Please design the carrier for the mower's three swinging blades. It spins at 2,800 rpm under a guard and hits the odd stone and stick.

Datum: the underside of the hub, counting downward. The hub is 36 mm across, with a 14 mm spigot 2.5 mm long and four M4 threads on a 25 mm circle.

The blades pivot at a radius of 74 mm, evenly spaced. Each hangs on an M4 shoulder screw under a 0.8 mm washer whose top lies at 13.2 mm. The blades lie at 15 mm, are 18 mm wide and reach from 9.4 mm behind the pivot to 25.6 mm beyond it. Each pulls outward with 17 N.

The guard's ribs hang 9.5 mm above the datum, and its wall has a radius of 106 mm. 100,000 a year.

Spinning costs the disc little: at the rim it runs at 26 m/s, about 1,350 x 26² = 0.9 MPa. Stiffness and knocks matter more, so it is PA6-GF30, 2.5 mm thick, moulded in one piece.

A cone is stiffer than a flat plate, so this one falls as a shallow cone from the hub to a ring 6 mm lower, then turns down into a rim. Six ribs tie ring and rim together underneath. At 88 mm radius the rim covers a blade that has swung right in, whose back corners reach 84 mm.

Three posts, 10 mm across, come down to the washers. A blade's 17 N acts 6.4 mm from the post's root and bends it with 17 x 6.4 / 92 = 1.2 MPa. Each post has a 5 mm hole for a threaded metal insert, since screws straight into plastic would wear out with blade changes.

The centre hole has 0.2 mm of play on the spigot.

The model, in CadQuery:

```python
"""Disc. Here z points up, and the hub's underside, from which the brief counts downward, lies at z = 75."""

import math
import cadquery as cq

TRIM_WALL = 2.5
CUT_Z = 60
DISC_R = 88
PIVOT_R = 74
BLADES = 3
BLADE_WASHER_T = 0.8
HUB_Z = (75, 85.5)
DISC_SCREW_R = 12.5


def tan(degrees):
    return math.tan(math.radians(degrees))


def turned(profile):
    """A solid of revolution about z from (r, z) or (r, z, radius) corners."""
    points = [p[:2] for p in profile]
    sketch = cq.Sketch().polygon(points + points[:1])
    for r, z, radius in (p for p in profile if len(p) == 3):
        sketch = sketch.reset().vertices(cq.selectors.NearestToPointSelector((r, z, 0))).fillet(radius)
    return cq.Workplane("XZ").placeSketch(sketch.reset()).revolve(360, (0, 0, 0), (0, 1, 0))


def post(x, y, root, tip, d, draft=0.8):
    """A round post of diameter d at its tip, thicker at its root by the draft."""
    height = abs(tip - root)
    direction = cq.Vector(0, 0, math.copysign(1, tip - root))
    return cq.Workplane(obj=cq.Solid.makeCone(d / 2 + height * tan(draft), d / 2, height, cq.Vector(x, y, root), direction))


def rib(r0, r1, root, tip, thickness=1.8):
    """An upright rib along x from r0 to r1, of that thickness at its tip."""
    height = root - tip
    grow = 2 * height * tan(0.6)
    return (
        cq.Workplane("XY", origin=((r0 + r1) / 2, 0, tip))
        .rect(r1 - r0, thickness)
        .workplane(offset=height)
        .rect(r1 - r0 + grow, thickness + grow)
        .loft(ruled=True)
    )


rim, top, hub, w = CUT_Z + 1 + BLADE_WASHER_T, CUT_Z + 9, HUB_Z[0], TRIM_WALL

disc = turned([
    (7.1, hub), (22, hub, 4), (42, top, 10), (DISC_R - 0.2, top, 1.5), (DISC_R, rim),
    (DISC_R - w, rim), (DISC_R - w - 0.2, top - w, 0.8), (41.6, top - w, 12), (21.6, hub - w, 2), (7.1, hub - w),
])

disc_rib = rib(44, DISC_R - 1.5, top - 1, rim + 1.5, 1.5)
for a in range(30, 360, 60):
    disc = disc.union(disc_rib.rotate((0, 0, 0), (0, 0, 1), a))

blade_post = post(PIVOT_R, 0, top - 1, rim, 10)
for k in range(BLADES):
    disc = disc.union(blade_post.rotate((0, 0, 0), (0, 0, 1), 180 + k * 360 / BLADES))

pivot_holes = (
    cq.Workplane("XY", origin=(0, 0, rim - 1))
    .polarArray(PIVOT_R, 180, 360, BLADES)
    .circle(5 / 2)
    .extrude(7.1)
)
screw_holes = (
    cq.Workplane("XY", origin=(0, 0, hub - 4))
    .polarArray(DISC_SCREW_R, 45, 360, 4)
    .circle(4.5 / 2)
    .extrude(5)
)
disc = disc.cut(pivot_holes).cut(screw_holes)

result = disc
```
